A forklift's fork frame shifts sideways on a cross shaft, and on each side a gap behind the frame's side plate opens and closes. Fingers must be kept out. Positions are from the shaft's axis, rearward and up.
- The guard screws to the outer face of the side plate, into M6 threads 19 mm ahead of the axis, at 56 mm above and 260 mm below it.
- The gap to cover runs from 360 mm below the axis to 60 mm above, and 80 mm to the rear.
- A round cap of 70 mm, with a bolt head on it, sits on the shaft's end. It must come off without removing the guard.
- The mast's front face is 100 mm behind the axis. Near its top a wider band stands 105 mm behind the axis, and at full shift the guard passes in front of it.
- The frame also tilts on the shaft: its lower end swings 2° to the rear and 4° forward.
- It should survive a 250 N shove at its rear edge. 600 a year.

The guard is a flat sheet of 3 mm S235, 125 x 440 mm, laser-cut and painted. It covers from 370 mm below the shaft to 70 above, and reaches 90 mm behind it, 10 short of the mast's face while the frame is upright.

Tilted by 2°, its lower rear corner swings back to 102 mm behind the shaft, and passes the mast's band with less than 3 mm to spare. That is too little between welded frames. Before it is made, the sheet must be narrowed to 120 mm, with its rear edge 85 mm behind the shaft: that leaves 7 mm at the band, and still covers the 80 mm asked.

The shaft's cap stands in the way, so the sheet has a slot 76 mm high, open to the front, with a round end. It leaves 3 mm all round the 70 mm cap, which can be unscrewed with the guard in place.

Behind the slot a strip 52 mm wide joins the upper screw's corner to the rest. A shove of 250 N at one spot of the rear edge bends the sheet over the side plate, whose own rear edge is 3 mm ahead of the axis. Only the screws hold the sheet down, 16 mm ahead of that edge. From a screw's head of 10.5 mm the pull spreads at 45°, to 42.5 mm of the sheet's height at the plate's edge: 250 x 93 / 64 mm³ = 363 MPa, where S235 yields at 235. The sheet can stay bent there, so it must also be made 4 mm thick: with its rear edge at 85 mm, that gives 250 x 88 / 113 mm³ = 195 MPa. Two 6.6 mm holes take M6 screws. The outer corners have a radius of 15 mm and the edges are broken, as people reach past it.

The part in CadQuery (millimetres):

```python
"""Side shield, drawn flat: x runs rearward and y up, and the shaft's axis is at (385, 1130)."""

import cadquery as cq

EDGE_BREAK = 0.3
PIVOT_X = 385
PIVOT_Z = 1130
SHIELD_X, SHIELD_Z, SHIELD_T, SHIELD_SCREWS = (350, 475), (760, 1200), 3, [(366, 870), (366, 1186)]  # over the gap that the sideshift shuts

shield = (
    cq.Workplane("XY", origin=(SHIELD_X[0], SHIELD_Z[0], 0))
    .box(SHIELD_X[1] - SHIELD_X[0], SHIELD_Z[1] - SHIELD_Z[0], SHIELD_T, centered=False)
    .edges("|Z")
    .fillet(15)
)

# it hooks round the rod's cap
cap_slot = (
    cq.Workplane("XY", origin=(PIVOT_X - 31, PIVOT_Z, 0))
    .slot2D(138, 2 * 38)
    .extrude(SHIELD_T)
)
shield = shield.cut(cap_slot)

# Chamfers the cut edges along both faces of a sheet, but not its round holes.
shield = shield.faces("<Z or >Z").edges().chamfer(EDGE_BREAK)

result = (
    shield.faces(">Z")
    .workplane(origin=(0, 0, SHIELD_T))
    .pushPoints(SHIELD_SCREWS)
    .hole(6.6)
)
```
